Two flat spring leaves work side by side in each spring pack of a vibratory drive. They must not touch where they bend. Design the piece that goes between them at each end of the pack.

The leaves are 26 wide and 1 thick. Each end is gripped over a length of 18, and 41.5 is free between the grips. That free length sets the drive's tuning, so it has to be the same on both faces of each leaf. Two M6 screws go through the middle of the grip, 12 apart across the leaf, and each pulls with about 15 / (0.2 x 0.006) = 12,500 N. Friction alone keeps the leaves from shifting, so the joint stays dry and must not settle.

One end of the leaves moves 0.27 each way against the other, 100 times a second. There are three packs in a machine and we build 200 machines, so 1,200 pieces a year.

If the leaves lay on each other, their faces would slide at mid-length by 1 x 1.5 x 0.27 / 41.5 = 0.01 mm on every swing. At 100 Hz, without oil, that frets the surface, and a fretted spring cracks. Both leaves bend to the same curve, so a gap of 0.5 is enough to keep them apart.

The spacer is as large as the grip, 26 x 18. If it were shorter, the inner faces of the leaves would lose their support before the outer ones do, and the free length would no longer be 41.5.

It has two 6.6 holes, 12 apart. The screws press on what remains with 2 x 12,500 / 398 = 63 MPa. Hard-rolled 301 strip keeps its thickness under that, so the screws stay tight. A plastic shim would settle.

The strip comes at its final thickness. The spacers are laser-cut from it and tumbled, since a burr would hold the leaves off their seat.

The part in OpenSCAD (millimetres):

```openscad
// Spring spacer.

$fn = 96;

CLEAR_6 = 6.6;
LEAF_W = 26;
LEAF_GRIP = 18;
SHIM_T = 0.5;
LEAF_HOLE_X = 6;
CORNER_R = 1.5;
eps = 0.01;

length = LEAF_GRIP;
thickness = SHIM_T;

module block(size, radius) {
    linear_extrude(size.z)
        offset(r = radius)
            square([size.x - 2 * radius, size.y - 2 * radius], center = true);
}

difference() {
    block([LEAF_W, length, thickness], CORNER_R);
    for (s = [-1, 1])
        translate([s * LEAF_HOLE_X, 0, -eps])
            cylinder(d = CLEAR_6, h = thickness + 2 * eps);
}
```
